Each wingtip of a tailless, 420 g slope glider ends in a fixed vertical surface that keeps the aircraft pointing forwards and closes the tip. From the tip's leading edge, the wing section that it covers is 222 mm long and about 20 mm thick, with its trailing edge 2 to 7 mm above the chord line. Only the wing ahead of the elevon's hinge, which meets the tip 152 mm behind the leading edge, takes the bond. The elevon behind it must swing freely, and its end stands 2 mm from this surface at the hinge and 14 mm at the trailing edge. On the ground the aircraft rests partly on this surface, 25 mm below the chord line, and nothing may rise more than 105 mm above that line. It gets knocked by other gliders and by stones. With two per aircraft, 600 are needed a year.

Knocks matter more than stiffness here, so the fin is 5 mm EPP sheet, which bends and returns. At 600 a year a steel-rule die pays, and one stroke blanks each fin. A flat fin has no hand, so one outline serves both tips.

The outline is 228 mm long and runs 6 mm past the wing's trailing edge, so it covers the whole section. Most of its area lies aft, where it has the longest lever for steadying the aircraft: the top edge is 92 mm up, between 186 and 218 mm behind the leading edge. The area is about 1.57 dm², and at 30 g/l the fin weighs about 2.4 g.

The keel has a flat of about 43 mm at 25 mm below the chord line, on which the glider stands. A 300 mm radius leads into it from the front, so it slides over grass instead of digging in.

The model, in CadQuery:

```python
"""Fin, lying on its side: x runs aft from the tip's leading edge, y up from the chord line, z through the thickness."""

import cadquery as cq

FIN_THICK = 5
FIN_HEIGHT, FIN_DEPTH = 92, 25
FIN_TOP = (186, 218)
FIN_KEEL = (147, 214)
FIN_TAIL = (228, 3)
FIN_BROW, FIN_CHIN = (27, 12), (27, -6)
FIN_NOSE_R, FIN_KEEL_R = 3.5, 300


def fin_outline():
    points = [
        FIN_CHIN,
        (FIN_KEEL[0], -FIN_DEPTH),
        (FIN_KEEL[1], -FIN_DEPTH),
        FIN_TAIL,
        (FIN_TOP[1], FIN_HEIGHT),
        (FIN_TOP[0], FIN_HEIGHT),
        FIN_BROW,
    ]
    body = cq.Wire.makePolygon([cq.Vector(*p) for p in points])
    nose = cq.Edge.makeCircle(FIN_NOSE_R, cq.Vector(FIN_NOSE_R, 0, 0), cq.Vector(0, 0, 1), 125, 250)
    brow = cq.Edge.makeTangentArc(nose.startPoint(), nose.tangentAt(0) * -1, cq.Vector(*FIN_BROW))
    chin = cq.Edge.makeTangentArc(nose.endPoint(), nose.tangentAt(1), cq.Vector(*FIN_CHIN))
    return cq.Wire.assembleEdges([nose, chin, *body.Edges(), brow])


def make_fin():
    return (
        cq.Workplane("XY")
        .newObject([fin_outline()])
        .toPending()
        .extrude(FIN_THICK)
        .edges(cq.selectors.NearestToPointSelector((FIN_KEEL[0], -FIN_DEPTH, FIN_THICK / 2)))
        .fillet(FIN_KEEL_R)
    )


result = make_fin()
```
